A gas charge throws a packed parachute out of a smooth 100 mm tube, and this part separates gas from canopy. The canopy, 520 g and 96 mm across, rests on top of it. Below is a flat breech; from its middle the charge stands up 12 mm, 13.5 mm across. Pressure reaches 4 bar once. After a stroke of about 130 mm, a 45 degree shoulder that narrows the tube to 96 mm must stop the part. The breech uses a 95 x 3 mm O-ring, and we want the same ring here. It must be light and not jam after months of waiting. Fifty are needed each year.

Light and used once, it can be nylon. I print it in PA12 powder as an inverted cup, 18 mm high, whose hollow leaves 3 mm over the charge.

The outside is 99.6 mm, so it runs with 0.2 mm a side. The ring lies in a groove 95 mm across and 4 mm wide. It has 2.5 mm of room for its 3 mm cord, a squeeze of 17%. The skirt is 4.2 mm thick beside the groove, which leaves 1.9 mm behind it, and the wall above is 2 mm.

The crown is 3 mm thick. Alone, 4 bar would bend it with about 0.75 x 0.4 x 46² / 3² = 70 MPa, too much for PA12. The canopy lies on it, however, and takes most of the pressure as it is accelerated. The gas has expanded about elevenfold when the stop is reached. Both points need a firing test. The top edge has a 2 mm chamfer that meets the tube's shoulder.

CAD program (build123d, mm):

```python
"""Piston."""

from build123d import *

CAN_BORE = 100
GAS_RING, GAS_GROOVE, GAS_PLAY = (95, 3), 4, 0.4  # the same ring seals piston and breech
PISTON_H = 18
PISTON_CROWN = 3
PISTON_SKIRT = 4.2
PISTON_LAND = 2


def shape(points, plane=Plane.XY, radius=0, inset=0):
    """A closed outline on a plane, with rounded corners, drawn in by inset."""
    with BuildSketch(plane) as sketch:
        with BuildLine():
            Polyline(*points, close=True)
        make_face()
        if inset:
            offset(amount=-inset, kind=Kind.INTERSECTION)
        if radius:
            fillet(sketch.vertices(), radius)
    return sketch.sketch


def upright(points):
    """The half section of a round piece along z, from radii and heights."""
    return shape(points, Plane.XZ)


BREECH_D = CAN_BORE - GAS_PLAY

r, groove, under, land = BREECH_D / 2, GAS_RING[0] / 2, PISTON_H - PISTON_CROWN, PISTON_LAND
with BuildPart() as piston:
    revolve(upright([(r - PISTON_SKIRT, 0), (r, 0), (r, land), (groove, land), (groove, land + GAS_GROOVE), (r, land + GAS_GROOVE), (r, PISTON_H - 2), (r - 2, PISTON_H), (0, PISTON_H),
                     (0, under), (r - PISTON_SKIRT, under), (r - 2, under - 2), (r - 2, 2 * land + GAS_GROOVE + 2), (r - PISTON_SKIRT, 2 * land + GAS_GROOVE)]), Axis.Z)

result = piston.part
```
